Between squeezes of a caulking gun, this piece must stop a smooth 8 mm zinc-plated rod from running back under 1,500 N, yet let it slip forward; friction on the rod is at least 0.10. It rocks against a frame lug 17 mm above the rod's axis, 16 mm wide, on a 5 mm web with 2.5 mm root radii and its underside 11 mm above the axis, while an 11.6 mm spring round the rod pushes it backward. A thumb behind the handle frees the rod, ideally with 30 N, by turning the piece 3.5 degrees forward to a stop 16.5 mm below the axis; the handle's back swells to 7 mm behind the lug at 50 mm below the axis. The yearly need is 100,000.

A tilted plate with a close hole does both jobs. The hole is 8.3 mm with a 2.2 mm land, so at a tilt of 6.5 degrees both edges touch the rod, 3.12 mm apart along it. With the lug 17 mm up, it locks from a friction of 3.12 / (2 x 17) = 0.092, below the limit given. That leaves a little for tolerance: an 8.34 mm hole on a 7.96 mm rod needs 0.098. With a 2.5 mm land the same pair would need 0.104, and the rod could slip. So 2.2 mm is also the land's upper limit, with 0.2 mm allowed below it; the countersink that leaves it is 10.9 mm across. The shorter land tilts the lever 0.6 degrees more at rest, so I ask the frame's designer to set the stop 0.3 mm further back, which keeps the thumb's turn at 3.5 degrees.

The biting edges need hardness: 3.5 mm C45 strip, stamped, the hole reamed and countersunk to its land, then hardened, zinc plated and baked at about 200 °C straight after, since hydrogen from the plating can crack hard steel that stands under load. The fork is 10 mm wide, the web plus both roots, so the roots centre it. The 22 mm width leaves a prong on each side to bear on the lug.

Below the rod the tail bends back 36 degrees, to clear the handle and meet the thumb. It ends about 67 mm from the lug, a leverage of 3.9. That isn't enough for 30 N under load: I estimate 190 N at full thrust, so the trigger must take the load first.

CAD program (OpenSCAD, mm):

```openscad
// Release lever.

$fn = 96;

WEB = 5;
LUG_ROOT_R = 2.5;
LEVER_T = 3.5;
LEVER_W = 22;
LEVER_TOP = 19;
LEVER_KNEE = 35.5;
LEVER_TAIL = 17.5;
LEVER_BEND = 36;
LEVER_BEND_R = 6;
LEVER_HOLE_D = 8.3;
LEVER_LAND = 2.2;  // at most: with a longer land, a wide hole on a thin rod could slip
FORK_Z = 10;
FORK_R = 1.5;
LEVER_END_R = 8;
FORK_W = WEB + 2 * LUG_ROOT_R;  // the lug's roots centre the fork
LEVER_SINK_D = LEVER_HOLE_D + 2 * (LEVER_T - LEVER_LAND);

eps = 0.01;

half_t = LEVER_T / 2;
tail_x = LEVER_TAIL * sin(LEVER_BEND);
tail_z = -LEVER_KNEE - LEVER_TAIL * cos(LEVER_BEND);
end_x = half_t * cos(LEVER_BEND);
end_z = half_t * sin(LEVER_BEND);

// centre of the bend, common to both of its faces
bend_x = half_t + LEVER_BEND_R;
bend_z = -LEVER_KNEE + bend_x * tan(LEVER_BEND / 2);
bend_steps = 12;

function bend_point(r, i) =
    let (a = 180 + LEVER_BEND * i / bend_steps)
    [bend_x + r * cos(a), bend_z + r * sin(a)];

module side_profile() {
    polygon(concat(
        [[-half_t, LEVER_TOP]],
        [for (i = [0 : bend_steps]) bend_point(LEVER_BEND_R + LEVER_T, i)],
        [
            [tail_x - end_x, tail_z - end_z],
            [tail_x + end_x, tail_z + end_z]
        ],
        [for (i = [bend_steps : -1 : 0]) bend_point(LEVER_BEND_R, i)],
        [[half_t, LEVER_TOP]]
    ));
}

// extrudes a front view (y, z) through the thickness of the lever
module through_lever() {
    rotate([90, 0, 90])
        linear_extrude(2 * LEVER_T, center = true)
            children();
}

// waste outside the two rounded corners of an end at y = 0
module corner_waste(r) {
    for (side = [0, 1])
        mirror([side, 0])
            translate([LEVER_W / 2 - r, -r])
                difference() {
                    square(r + eps);
                    circle(r);
                }
}

module fork() {
    through_lever()
        translate([0, FORK_Z + LEVER_TOP / 2])
            offset(r = FORK_R)
                offset(delta = -FORK_R)
                    square([FORK_W, LEVER_TOP], center = true);
}

module countersunk_hole() {
    translate([half_t, 0, 0])
        rotate([0, -90, 0])
            translate([0, 0, -eps]) {
                cylinder(d = LEVER_HOLE_D, h = LEVER_T + 2 * eps);
                cylinder(d1 = LEVER_SINK_D + 2 * eps, d2 = 0, h = LEVER_SINK_D / 2 + eps);
            }
}

module lever() {
    difference() {
        rotate([90, 0, 0])
            linear_extrude(LEVER_W, center = true)
                side_profile();

        // corners of the tail and of the top
        translate([tail_x, 0, tail_z])
            rotate([0, -LEVER_BEND, 0])
                through_lever()
                    mirror([0, 1])
                        corner_waste(LEVER_END_R);
        translate([0, 0, LEVER_TOP])
            through_lever()
                corner_waste(FORK_R);

        fork();  // straddles the frame ahead of the lug

        countersunk_hole();
    }
}

lever();
```
